The encoder at the back of a servo motor needs a lid that keeps out dust and water jets to IP65, and that a fitter can take off for service even after years of heat have made the seal stick.

The rear shield offers a flat joint face, a 118 H7 bore 5 mm deep, and M4 threads at (34, 57.5), seen from the shaft end with y up, and each quarter turn about the shaft's axis. The encoder, 48 mm across on that axis, stands 7 mm out beyond the joint face. The motor's 400 V leads loop round it, about 50 mm from the axis, and reach 8 mm out. The shield is a 129 mm square at the joint, and M8 mounting bolts are fitted past its corners at (±51.3, ±51.3), with 16 mm clear for the tool. No load but knocks. Plan on 6,000 a year.

A shallow lid with a precise rim: I cast it in A356 in a gravity die and turn only the joint. It is 12 mm deep with a 3.5 mm floor, so the inside is 8.5 mm deep and clears the encoder by 1.5 and the leads by 0.5.

The spigot is 4.5 mm long and 117.92 across, an easy fit, since it centres nothing but its own O-ring. The ring sits in a groove on the spigot and seals against the bore.

To get the lid off, two notches about 9 mm wide and 1.5 deep open at the joint, above and below. They lie outside the O-ring, so a screwdriver cannot damage the seal. The corners are notched for the mounting bolts. The M4 heads sink into 8 mm counterbores, leaving 4 mm of metal under each head. The ears without a screw are cored out to save metal.

The part in CadQuery (millimetres):

```python
"""Rear cover. The joint face is at z = 0, the spigot points to +z, toward the shaft end, and y is up."""

import math
import cadquery as cq

FRAME = 130
REAR_LENGTH = 47
COVER_LENGTH = 12
NOTCH_AT, NOTCH_R, EDGE_R = 42, 9, 1.2  # the corner notches leave room for the mounting bolts
BORE = 118  # the shield's bore, which takes the spigot
SPIGOT_BORE = 111.5
COVER_SPIGOT_D, COVER_SPIGOT = BORE - 0.08, 4.5
PRY_WIDTH, PRY_HEIGHT, PRY_AT = 8, 1.5, 60.5  # two notches in the cover, outside its seal, for a screwdriver
GLAND_D = 115.7
GLAND_WIDTH = 2
GLAND_AT = 1.2
LEAD_IN = 0.5
STOCK = 1  # on turned faces
CAST_R = 1.5
DRAFT, LONG_DRAFT, CORE_DRAFT = 1, 0.75, 2
CORED_D = 6.5  # cores that lighten the ears without a screw
REAR_SCREW_AT, COVER_SCREW_AT = (-34, 57.5), (34, 57.5)
CLEARANCE = {3: 3.4, 4: 4.5, 5: 5.5}
COVER_COUNTERBORE = 8
COVER_GRIP = 4
COVER_WALL = 3.5


def slope(degrees):
    return math.tan(math.radians(degrees))


def pinwheel(point):
    x, y = point
    return [(x, y), (-y, x), (-x, -y), (y, -x)]


def frame_outline(inset, edge_r):
    """The square with notched corners that runs from the flange to the cover."""
    side, notch = FRAME / 2 - inset, NOTCH_AT - inset
    points = [
        (side, notch), (notch, notch), (notch, side),
        (-notch, side), (-notch, notch), (-side, notch),
        (-side, -notch), (-notch, -notch), (-notch, -side),
        (notch, -side), (notch, -notch), (side, -notch),
    ]
    return (
        cq.Sketch()
        .polygon([*points, points[0]])
        .vertices("not (>X or <X or >Y or <Y)")
        .fillet(NOTCH_R + inset)
        .reset()
        .vertices(">X or <X or >Y or <Y")
        .fillet(edge_r)
        .reset()
    )


floor = COVER_WALL - COVER_LENGTH

# the square outside, narrowing from the joint face
trim = STOCK * slope(DRAFT)
inset = (REAR_LENGTH - 2 * STOCK) * slope(LONG_DRAFT) + trim
cover = (
    cq.Workplane("XY")
    .placeSketch(frame_outline(inset, EDGE_R - trim))
    .extrude(-COVER_LENGTH, taper=DRAFT)
    .faces("<Z")
    .edges()
    .fillet(0.6)
)

# the spigot with its O-ring gland, from the joint face to the tip
r, gland = COVER_SPIGOT_D / 2, GLAND_D / 2
spigot = (
    cq.Workplane("XZ")
    .polyline([
        (0, 0),
        (r, 0),
        (r, GLAND_AT),
        (gland, GLAND_AT),
        (gland, GLAND_AT + GLAND_WIDTH),
        (r, GLAND_AT + GLAND_WIDTH),
        (r, COVER_SPIGOT - LEAD_IN),
        (r - LEAD_IN, COVER_SPIGOT),
        (0, COVER_SPIGOT),
    ])
    .close()
    .revolve(360, (0, 0, 0), (0, 1, 0))
)

# the cast bore, down to the cover's wall
bore = (
    cq.Workplane("XZ")
    .polyline([
        (0, COVER_SPIGOT + STOCK),
        (SPIGOT_BORE / 2, COVER_SPIGOT + STOCK),
        (SPIGOT_BORE / 2 - 0.5, floor),
        (0, floor),
    ])
    .close()
    .revolve(360, (0, 0, 0), (0, 1, 0))
    .faces("<Z")
    .edges()
    .fillet(CAST_R)
)

ear_cores = (
    cq.Workplane("XY", origin=(0, 0, STOCK))
    .pushPoints(pinwheel(REAR_SCREW_AT))
    .circle((CORED_D + 1) / 2)
    .extrude(floor - STOCK, taper=3)
    .faces("<Z")
    .edges()
    .fillet(CAST_R)
)

pry_notch = (
    cq.Workplane("XY", origin=(0, PRY_AT + PRY_WIDTH / 2, STOCK + CAST_R))
    .placeSketch(cq.Sketch().rect(PRY_WIDTH + 1, PRY_WIDTH).vertices().fillet(CAST_R).reset())
    .extrude(-PRY_HEIGHT - STOCK - CAST_R, taper=CORE_DRAFT)
    .faces("<Z")
    .edges()
    .fillet(0.6)
)

cover = (
    cover.union(spigot)
    .cut(bore)
    .cut(ear_cores)
    .cut(pry_notch)
    .cut(pry_notch.mirror("XZ"))
)

# counterbored screw holes, from the outside of the cover
cover = (
    cover.copyWorkplane(cq.Workplane("XY", origin=(0, 0, -COVER_LENGTH)))
    .pushPoints(pinwheel(COVER_SCREW_AT))
    .circle(COVER_COUNTERBORE / 2)
    .cutBlind(COVER_LENGTH - COVER_GRIP)
    .pushPoints(pinwheel(COVER_SCREW_AT))
    .circle(CLEARANCE[4] / 2)
    .cutBlind(COVER_LENGTH + STOCK)
)

result = cover
```
